An all-round scanning radar stands on a drone's nose and needs a weather cover.

- Datum: the radar's axis and the seat on the nose; z up.
- Radar: a flange 67.7 mm across from z = 2 to 7, a body 60 mm across up to z = 18, then 54 mm across up to z = 68.
- Seat: flat, 72 mm across, with a raised pad 67 mm across and 2 mm high.
- The radar looks out sideways through 360°, so there may be no metal, seams or screws in its view.
- Full sun, 45 °C, hail, pesticide, and a hose every evening.
- The radar's screws come from below, so the cover needn't open.
- 600 a year.

The radar has to see through it all the way round, so the cover is a plain plastic cup with no joint in its side. ASA lets the signal through and stands sunlight far better than ABS. A deep cup of this size is simple to injection-mould on one core.

The bore is 68.4 mm at the mouth and goes close over the radar's flange. That centres the cover and leaves a narrow gap for adhesive, so no screw is needed. The gap is at least 0.27 mm a side. Cover and flange can each stray by 0.2 mm across, which together takes up to 0.2 mm a side; a 68 mm bore would leave only about 0.1 mm, and some covers wouldn't go on. Inside it tapers by about 0.6° to release the core.

The cup is 79 mm high, which leaves 7.5 mm over the radar. The side wall and the roof are 3.5 mm. The side wall reflects least at a whole number of half waves, which in ASA is about 3.7 mm at 24 GHz, and 2.3 or 3.5 mm at 77 GHz. The brief doesn't name the radar's band, but 3.5 mm suits both: it throws back about 1% of the signal at either, and under 5% if the wall is 0.1 mm out. A 2.8 mm wall would throw back about a fifth at 77 GHz. The roof is as thick as the side, because the side is filled and packed through it. The lowest 10 mm are thickened to 3.8 mm, where the cover is glued and gets knocked; this ring lies below the main part of the radar's view. It overhangs the seat by 2 mm all round, which does no harm.

The top edge is rounded to R3. The sprue stands on the roof, where its mark is out of the radar's view.

The model, in build123d:

```python
"""Radome, drawn in the drone's coordinates: the radar's axis is at x = 0, y = -404, and the seat at z = 607."""

from build123d import *

UP = (0, 0, 1)
RADOME_Y, RADOME_D, RADOME_Z, RADOME_TOP = -404, 74, 607, 686
RADOME_WALL = 3.5  # three half waves at 77 GHz, and nearly one at 24 GHz
RADOME_BORE = 68.4  # at the mouth; the radar's flange is 67.7


def outline(points, radius=0):
    """A flat polygon; a third number in a point rounds that corner."""
    with BuildSketch() as shape:
        Polygon(*[p[:2] for p in points], align=None)
        for p in points:
            if r := p[2] if len(p) > 2 else radius:
                fillet(shape.vertices().sort_by_distance((*p[:2], 0))[0], r)
    return shape.sketch


def lathe(points, at=(0, 0)):
    """A body of revolution about an upright axis, from radius and height."""
    with BuildPart() as body:
        revolve(Pos(*at) * (Plane.XZ * outline(points)), Axis((*at, 0), UP))
    return body.part


r, b, w, z = RADOME_D / 2, RADOME_BORE / 2, RADOME_WALL, RADOME_Z

# Above the ring the outside tapers with the bore, so that the wall is even.
result = lathe([(b, z), (r + 1, z), (r + 0.9, z + 10), (b + w - 0.13, z + 12), (b + w - 0.84, RADOME_TOP, 3), (0, RADOME_TOP), (0, RADOME_TOP - w), (b - 0.8, RADOME_TOP - w, 1)], (0, RADOME_Y))
```
